Signal air at up to 250 psi must drive this part to push open a vent poppet. Distances run from the floor of its 18 mm cylinder. A housing's flat face ends the cylinder at 6.5 mm; from there a 7 mm hole leads to the poppet's seat at 17.5 mm, with exhaust holes 3.5 mm across centred at 14.5 mm. The push must land on the poppet's brass at 19.5 mm, through a 2 mm thick seal ring with a 3.2 mm hole, which it must also keep from falling out. The poppet resists with up to 156 N and has to open 1.5 mm, leaving 25 mm² for air in the 7 mm hole; its seal may sink 0.3 mm in service. Exhaust air should not build up in front of the part. Yearly need: 30,000.

Piston and push rod are one C360 turning, so nothing can come loose between them. The head is 17.85 mm across and 4.5 mm long. At rest it stands 0.5 mm off the floor, more than the seal can sink, and the housing's face stops it after 1.5 mm. Its groove, 15.35 mm across and 2 mm wide, squeezes a 1.5 mm O-ring by 12 %, which keeps drag low. A shallow 12 mm recess lets air in behind it.

The rod is 4 mm thick and leaves 26 mm² in the 7 mm hole. Its last 2.1 mm is 3 mm thick: this tip passes the seal, and the shoulder behind it traps the ring. The chamfered end bears on a 1.6 mm circle, so 156 N gives about 78 MPa.

Next to the head, a 6.5 mm collar fills most of the 7 mm hole. It holds exhaust back from the piston's face and stops short of the exhaust holes when open.

The part in FreeCAD (millimetres):

```python
"""Piston. The rod's tip passes through the poppet's seal and bears on brass.

z = 0 is the piston's back face, which rests 0.5 mm off the cylinder's floor.
CYLINDER_FLOOR and VENT_SEAT_AT are measured from 7 mm behind that floor.
"""

import FreeCAD as App
import Part
from FreeCAD import Vector

EDGE = 0.3
START = 0.7
GROOVE_W = 2
CYLINDER_FLOOR = 7
PISTON_D = 17.85
PISTON_H = 4.5
PISTON_LAND = 1.2
PISTON_GROOVE = 15.35
BAFFLE_D, BAFFLE_L = 6.5, 6  # runs clear of the housing's bore, so that only the cylinder centres the piston
ROD_D, ROD_TIP, RECESS_D, RECESS_H = 4, 3, 12, 0.5
RESERVE = 0.5  # behind the piston when the poppet is shut, more than its seal can bed in
VENT_SEAT_AT = 24.5
SEAL_H = 2
SEAL_FREE = 0.1
PISTON_AT = CYLINDER_FLOOR + RESERVE
PISTON_L = VENT_SEAT_AT + SEAL_H - PISTON_AT
ROD_SHOULDER = PISTON_L - SEAL_H - SEAL_FREE


def section(*points):
    """Half the section of a round feature: (diameter, place along the axis), closed on the axis."""
    ends = [(0, points[-1][1]), (0, points[0][1]), points[0]]
    return Part.Face(Part.makePolygon([Vector(d / 2, 0, z) for d, z in list(points) + ends]))


baffle = PISTON_H + BAFFLE_L
piston = section((PISTON_D - 2 * EDGE, 0), (PISTON_D, EDGE), (PISTON_D, PISTON_H - EDGE), (PISTON_D - 2 * EDGE, PISTON_H), (BAFFLE_D, PISTON_H),
                 (BAFFLE_D, baffle - START), (BAFFLE_D - 2 * START, baffle), (ROD_D, baffle), (ROD_D, ROD_SHOULDER), (ROD_TIP, ROD_SHOULDER),
                 (ROD_TIP, PISTON_L - START), (ROD_TIP - 2 * START, PISTON_L)).revolve(Vector(0, 0, 0), Vector(0, 0, 1), 360)
groove = Part.makeCylinder(PISTON_D, GROOVE_W, Vector(0, 0, PISTON_LAND)).cut(
    Part.makeCylinder(PISTON_GROOVE / 2, GROOVE_W, Vector(0, 0, PISTON_LAND)))
recess = Part.makeCylinder(RECESS_D / 2, RECESS_H)  # lets the signal air in behind it

result = piston.cut(groove).cut(recess)
Part.show(result)
```
